A drone's top cover has a trough with a thin plastic floor, 1.6 mm thick. A computer (200 g) and a laser scanner (150 g) stand on it. This part stiffens the floor from below, and carries their weight out toward the trough's walls.

Positions are from the aircraft's vertical axis, x sideways and y toward the tail, in mm:
- Computer screws, M3 from below: (±24, −36) and (±24, 40).
- Scanner bracket screws, M3 from below: (±20, −152) and (±20, −102).
- Blind rivet nuts with 5 mm bodies: (±41, −52) and (±41, 60). They grip 2 to 3.5 mm of sheet in all.
- Cable grommets, 16.4 mm across underneath: (0, −130) and (0, 70).
- Flat room under the floor: x ±57, y −157 to 90, and on to −165 in the middle only.
- Two swages on each side raise the floor beside the scanner's feet. Underneath they are hollows 1.2 mm deep, 29 to 37 and 41 to 49 from the middle, y −150 to −102.
- Landings reach 6.4 g. Damp air.
- 120 a year.

The two units press on the floor with 0.35 kg × 63 m/s² = 22 N in a hard landing. That is little, but on 1.6 mm plastic it would make the scanner nod. A flat 6061 plate, bonded underneath, is about thirty times as stiff a material as the floor.

The rivet nuts settle the thickness. The floor alone is too thin for their grip; with 1.5 mm of plate and a 0.15 mm glue line it comes to 3.25 mm, inside their range.

The plate is 106 mm wide, so it ends close to the trough's walls, and it narrows at the nose. Windows take out metal between the screw rows. One of them and a notch in the rear edge also clear the two grommets. Screw holes are 3.4 mm, and those for the rivet nuts 5.2 mm. Everything is a through cut, so one laser program makes it.

The model, in CadQuery:

```python
"""Doubler."""

import cadquery as cq

CLEAR = {3: 3.4, 4: 4.5, 5: 5.3, 6: 6.4}  # clearance holes
SIDES = (1, -1)


def four(x, y):
    return [(x, y), (-x, y), (-x, -y), (x, -y)]


RIVET_NUT_HOLE = 5
MODULE_SCREWS = [(side * 41, y) for side in SIDES for y in (-52, 60)]
COMPUTER_Y = 2
COMPUTER_PITCH = (24, 38)
DOUBLER, DOUBLER_T = [(24, -157), (53, -146), (53, 68)], 1.5  # half its outline
TRESTLE_X = 20
TRESTLE_FOOT = (-152, -102)


def both(half):
    """The outline that its right half gives."""
    return [*half, *[(-x, y) for x, y in half[::-1] if x]]


TRESTLE_FEET = [(side * TRESTLE_X, y) for side in SIDES for y in TRESTLE_FOOT]
COMPUTER_SCREWS = [(x, COMPUTER_Y + y) for x, y in four(*COMPUTER_PITCH)]

doubler = cq.Workplane("XY").polyline(both(DOUBLER)).close().extrude(DOUBLER_T).edges("|Z").fillet(6)

for x, y, w, h in ((0, -127, 26, 36), (0, -72, 62, 40), (0, 2, 36, 64), (38, 4, 14, 70), (-38, 4, 14, 70), (0, 70, 60, 40)):
    doubler = doubler.cut(cq.Workplane("XY").center(x, y).rect(w, h).extrude(DOUBLER_T).edges("|Z").fillet(6))

for d, places in ((CLEAR[3], COMPUTER_SCREWS + TRESTLE_FEET), (RIVET_NUT_HOLE + 0.2, MODULE_SCREWS)):
    doubler = doubler.faces(">Z").workplane(origin=(0, 0, 0)).pushPoints(places).hole(d)

result = doubler
```
